Design the swinging arm that carries the left driven wheel and its gear motor on an indoor robot. Datum: the wheel axis, where it meets the arm's outboard face.

- Pivot: 110 ahead, 34 below. A 10 mm shoulder screw in a fork with a 22.4 gap; two flanged bushes, 12 outside, 8 deep in the arm, flanges 18 × 1.
- Inboard: gear motor with a 40 mm pilot, 3 high, and four M5 threads on a 70 circle at 45 degrees.
- Outboard: bearing housing with a 52 mm spigot, 1.8 high, on the same screws.
- Spring: 40 mm outside, pressing down 70 behind the axis, round a fixed 8 mm vertical post that stands 12 inboard of the datum face. Stops on the post, 16 mm across, above and below, end the travel.

Swing: 9.1 degrees up, 10.2 down. Worst wheel load is 350 N, with the arm on its upper stop. Quantity: 200 a year.

Motor, housing and pivot must stay parallel and in line, so the arm is one piece, milled from 6061 plate. A folded or welded arm would need the same bores machined afterwards.

The fork sets the thickness: 22.4 less two 1 mm flanges leaves 20.4, so 20 mm plate runs with 0.4 mm of play. A 40 mm bore takes the motor's pilot, and a 52 mm register, 2 mm deep, centres the housing on the same axis. The hub is 72 mm high, and one set of four 5.5 mm holes serves both units.

Behind the hub the arm narrows to a 16 mm tail. Beside the post's slot only 11 × 14 mm of it remain, or 359 mm³. On the upper stop the post stands 9 mm back from the slot's middle, and the stop presses with its rear edge, 8 mm further back, or 180 + 9 + 8 = 197 mm behind the pivot. There the tail feels 350 × 110/197 = 195 N. To the slot's front end the lever is then 9 + 8 + 14 = 31 mm, which gives 6,050 N mm, or 17 MPa.

The spring sits in a recess 2 mm deep. The post passes through a slot 28 × 9 mm, because the tail shifts up to 9 mm along it as the arm swings.

The model, in build123d:

```python
"""Left wheel arm. Origin on the wheel axis at the inboard face, 20 mm inboard of the datum; x points up, y ahead and z outboard."""

import math
from build123d import *

CLEAR = {3: 3.4, 4: 4.5, 5: 5.5, 6: 6.6, 8: 9}  # ISO 273 medium
SUNK_HEAD = 2.24  # ISO 10642 head, in diameters
WHEEL_D = 160
AXLE_Z = WHEEL_D / 2
ARM_X, ARM_T, ARM_H, ARM_PIVOT, ARM_TAIL, TAIL_H = 150, 20, 72, 110, 70, 16
ARM_MID = ARM_X + ARM_T / 2
PIVOT_Z, NOSE_R = 46, 14  # the pivot lies low and far ahead, so that driving and braking change the wheel's load little
PILOT_D = 40
DRIVE_PCD = 70
SEAT_LEAD_IN = 0.4
REGISTER_D = 52
REGISTER_H = 2
BUSH_D = 12
BUSH_FLANGE_T = 1
POST_SLOT = (28, 9)
SPRING_D = 40
SPRING_RECESS_D, SPRING_RECESS = SPRING_D + 0.5, 2
SPRING_X = ARM_MID - 2  # inboard of the arm's middle, so that the coils clear the tyre
HANGING = (Align.CENTER, Align.CENTER, Align.MAX)


def polar(radius, angles, at=(0, 0)):
    return [(at[0] + radius * math.cos(math.radians(a)), at[1] + radius * math.sin(math.radians(a))) for a in angles]


CORNERS = (45, 135, 225, 315)


def holes(places, d, depth=None, plane=Plane.XY, sunk=None):
    """Holes into the face on the plane. With a depth they have a flat floor; sunk names the countersunk screw."""
    with Locations(*[plane.location * Pos(p) for p in places]):
        if sunk:
            CounterSinkHole(d / 2, SUNK_HEAD * sunk / 2, depth, counter_sink_angle=90)
        else:
            Cylinder(d / 2, depth or 1000, align=HANGING, mode=Mode.SUBTRACT)


def top(z):
    return Plane.XY.offset(z)


ARM_DROP, ARM_END = AXLE_Z - PIVOT_Z, -ARM_TAIL - 25


def arm_outline(side):
    """Of the right (1) or left (-1) arm, seen from outside; side * x points down."""
    half = [(TAIL_H / 2, ARM_END), (TAIL_H / 2, -43), (ARM_H / 2, -32), (ARM_H / 2, 32)]
    nose = [(ARM_DROP + NOSE_R, ARM_PIVOT + NOSE_R), (ARM_DROP - NOSE_R, ARM_PIVOT + NOSE_R)]
    corners = [*half, *nose, *[(-x, y) for x, y in half[::-1]]]
    with BuildSketch() as outline:
        Polygon(*[(side * x, y) for x, y in corners[::side]], align=None)
        fillet(outline.vertices().group_by(Axis.Y)[0], 3)
        fillet([v for v in outline.vertices() if -50 < v.Y < ARM_PIVOT], 9)
        fillet(outline.vertices().group_by(Axis.Y)[-1], NOSE_R - 1)
    return outline.sketch


def spring_face(side):
    return Plane((-side * TAIL_H / 2, -ARM_TAIL, SPRING_X - ARM_X), x_dir=(0, 1, 0), z_dir=(-side, 0, 0))


side = -1

with BuildPart() as part:
    extrude(arm_outline(side), ARM_T)
    holes([(0, 0)], PILOT_D, plane=top(ARM_T))
    holes([(0, 0)], REGISTER_D, REGISTER_H, top(ARM_T))
    holes(polar(DRIVE_PCD / 2, CORNERS), CLEAR[5], plane=top(ARM_T))
    holes([(side * ARM_DROP, ARM_PIVOT)], BUSH_D, plane=top(ARM_T))
    for size, seats in ((SEAT_LEAD_IN, (PILOT_D, REGISTER_D)), (BUSH_FLANGE_T, (BUSH_D,))):
        mouths = [e for k in (0, -1) for e in part.faces().sort_by(Axis.Z)[k].edges().filter_by(GeomType.CIRCLE)]
        chamfer([e for e in mouths if e.is_closed and round(2 * e.radius) in seats], size)
    holes([(0, 0)], SPRING_RECESS_D, SPRING_RECESS, spring_face(side))
    with BuildSketch(spring_face(side)):
        SlotOverall(*POST_SLOT)
    extrude(amount=-TAIL_H, mode=Mode.SUBTRACT)

result = part.part
```
